- Output gear and shaft of a robot vacuum's side brush. Heights are from the floor, on the brush's axis; mm.
- Driven by a nylon pinion of 10 teeth, module 0.5, shift +0.35, 18.5 from the axis, from z 22.3 to 26.2.
- Runs in a bronze bush with an 8 mm bore, z 16 to 24, and rests on the bush's top. The bush's housing, 14 across, reaches z 23.8.
- Carries the brush's hub: top at z 13.4, with a hexagonal socket 5.65 across down to z 9.3. An ST2.2 screw from below holds the hub on.
- The motor's own pinion turns directly above, with its end at z 25.9. The bristles can lift the shaft by 0.6.
- 0.04 N m at 137 rpm; 0.2 N m when jammed.
- Unlubricated, near hair and grit. Yearly need: 200,000.

Height is scarce here. The wheel has to clear the housing of the bush below it and the motor's pinion above it. It is therefore a ring of 64 teeth, 2.9 mm wide, hung from a web of only 1.2 mm. The web lies on the bush at z 24, and the rim reaches down round the housing to z 22.3. The top is at z 25.2, so 0.7 mm is left under the motor's pinion, more than the 0.6 mm of lift.

Gear and shaft are one acetal moulding, as acetal runs dry on bronze. The journal is 7.9 mm in the 8 mm bush.

Below it a hexagon 5.5 mm across drives the hub, so that a jam's 0.2 N m doesn't pass through the screw, which only clamps. The screw's pilot hole is 6 mm deep. A 4.4 mm hole from above cores out the thick shaft against sink marks and ends 1 mm short of the pilot.

CAD program (CadQuery, mm):

```python
"""Brush gear."""

import math
import cadquery as cq


def polar(r, angle, at=(0, 0)):
    return at[0] + r * math.cos(math.radians(angle)), at[1] + r * math.sin(math.radians(angle))


def lean(height, angle=None):
    """How far a drafted wall moves over its height."""
    return height * math.tan(math.radians(angle or DEEP))


DRAFT, DEEP = 1, 0.6  # draft of short and of deep walls
SMALL_PILOT = 1.7
SHIFT, BACKLASH = 0.35, 0.1  # profile shift of the pinions; backlash of each gear in modules
BRUSH_STAGE = (0.5, 10, 64)
BRUSH_WEB_T = 1.2  # the brush gear's web runs clear under the motor's pinion when the tufts lift it
BRUSH_BUSH = (11, 8, 8)
BRUSH_BUSH_Z = 16
HUB_Z = 13.4
HUB_HEX_Z = 9.3


def gear_outline(module, teeth, shift, turn=0, z=0):
    """Involute teeth, 20 degrees; one tooth points along turn."""
    pressure = math.radians(20)
    pitch = module * teeth / 2
    base, root, tip = pitch * math.cos(pressure), pitch + module * (shift - 1.25), pitch + module * (shift + 1)
    involute = lambda a: math.tan(a) - a
    half = lambda r: math.degrees((math.pi / 2 + 2 * shift * math.tan(pressure) - BACKLASH) / teeth + involute(pressure) - involute(math.acos(min(base / r, 1))))
    start = max(base, root)
    middle = start + 0.45 * (tip - start)
    step = 360 / teeth
    outline = cq.Workplane("XY", origin=(0, 0, z)).moveTo(*polar(start, turn - half(start)))
    for i in range(teeth):
        a = turn + i * step
        outline = (
            outline
            .threePointArc(polar(middle, a - half(middle)), polar(tip, a - half(tip)))
            .lineTo(*polar(tip, a + half(tip)))
            .threePointArc(polar(middle, a + half(middle)), polar(start, a + half(start)))
            .threePointArc(polar(root, a + step / 2), polar(start, a + step - half(start)))
        )
    return outline.close()


def turned(points):
    """The profile (r, z) revolved about z."""
    return cq.Workplane("XZ").polyline(points).close().revolve(360, (0, 0, 0), (0, 1, 0))


def gear_wheel(stage, z0, z1, web=1.7):
    """The large wheel of a stage, a gap toward -x, cored out to a web from its lower face."""
    module, _, teeth = stage
    wheel = gear_outline(module, teeth, -SHIFT, 180 + 180 / teeth, z0).extrude(z1 - z0)
    core = (
        cq.Workplane("XY", origin=(0, 0, z0))
        .circle((module * (teeth - 3.2) - 3.4) / 2)
        .extrude(z1 - web - z0, taper=2)
    )
    return wheel.cut(core)


def make_brush_gear():
    web, journal = BRUSH_BUSH_Z + BRUSH_BUSH[2], BRUSH_BUSH[1] - 0.1
    top = web + BRUSH_WEB_T
    p = gear_wheel(BRUSH_STAGE, web - 1.7, top, BRUSH_WEB_T)
    p = p.union(turned([(0, web), (journal / 2, web), (journal / 2, BRUSH_BUSH_Z), (journal / 2 - 0.25, HUB_Z), (0, HUB_Z)]))

    # drives the hub, so that no torque passes through its screw
    drive = (
        cq.Workplane("XY", origin=(0, 0, HUB_Z))
        .polygon(6, 5.5 / math.cos(math.radians(30)))
        .extrude(HUB_HEX_Z - HUB_Z, taper=DEEP)
    )
    p = p.union(drive)

    floor = HUB_HEX_Z + 7
    p = p.cut(turned([(0, top), (2.2, top), (2.2 - lean(top - floor, DRAFT), floor), (0, floor)]))

    # the screw's pilot, with draft and a lead-in chamfer
    depth, lead = 6, 0.3
    draft_r = lean(depth / 2)
    r = SMALL_PILOT / 2 + draft_r
    return p.cut(turned([
        (0, HUB_HEX_Z),
        (r + lead, HUB_HEX_Z),
        (r, HUB_HEX_Z + lead),
        (SMALL_PILOT / 2 - draft_r, HUB_HEX_Z + depth),
        (0, HUB_HEX_Z + depth),
    ]))


result = make_brush_gear()
```
